A dark screen hangs round a turtle's head, with a slit that the animal walks toward. Each side of the slit needs an upright that carries the free end of a thin film wall. The snout may touch it, so it must be smooth and give way.

Datum: the lower edge of the screen's rim, at the rim's outer face, 154.6 mm from the axis. The rim has a pocket open from below, 3.4 mm wide and 6.2 mm deep, reaching from 1.0 to 3.4 mm inside the datum, with its middle 2.75 mm beyond the slit's edge. The film is taped on the outside and has to lap the upright by at least 3 mm, starting 1.6 mm from the slit's edge. It ends 121 mm below the datum. The nose comes within 20 mm of the wall. A 0.5 N nudge at the lower end mustn't break it. Twenty a year.

It should be weak enough to yield and strong enough to come back. I make it a flat strip of PA12, 5.5 x 1.6 mm with fully rounded edges, which gives the film 3.9 mm of lap. It ends level with the film, and the lower end is rounded too.

At the top a tang, 3 x 2.2 mm and 6 mm long, is glued into the pocket. That is the weakest section: 0.5 N x 121 mm = 60 N·mm over 2.4 mm³ gives 25 MPa, about half of what PA12 bears. The tang runs on down the inner face as a rib that tapers into the strip over some 62 mm. That makes the upper part stiffer, but it doesn't stay in line. Under that nudge, with the film left out and PA12 at 1700 MPa, it bends by 9 mm at the rib's end and leans 0.37 rad there, which carries the lower end another 22 mm. The 59 mm of plain strip below add 12 mm, so the lower end gives way by some 43 mm in all.

Powder printing on its edge lays the layers along the post, so it doesn't bend across them.

The model, in build123d:

```python
"""Slit post."""

from build123d import *

FIT = 0.2  # clearance a side on printed pieces
LEAD_IN = 0.4  # chamfer on seats and spigots
SCREEN_H = 128
LID_T = 0.125
RIM_H = 7
RIM_T = 0.9
RIM_LEDGE = 0.8
SLIT_POST_W, SLIT_POST_T, SLIT_RIB_L = 5.5, 1.6, 80  # a yielding post with round edges lines each side of the slit, and the wall ends on it
TANG_W = 3
TANG_T = 2.2
TANG_IN = RIM_T + FIT

back, top = -TANG_IN - TANG_T, RIM_H - RIM_LEDGE - FIT
with BuildPart() as post:
    with BuildSketch():
        with Locations((-SLIT_POST_T / 2, 0)):
            SlotOverall(SLIT_POST_W, SLIT_POST_T, rotation=90)
    extrude(amount=RIM_H + LID_T - SCREEN_H)
    fillet(post.edges().group_by(Axis.Z)[0], 0.4 * SLIT_POST_T)
    with BuildSketch(Plane.XZ):  # the tang runs on down as a tapered rib
        Polygon((-TANG_IN, top), (back, top), (back, 0), (-TANG_IN, -SLIT_RIB_L), align=None)
    extrude(amount=TANG_W / 2, both=True)
    chamfer(post.edges().group_by(Axis.Z)[-1], LEAD_IN)

result = post.part
```
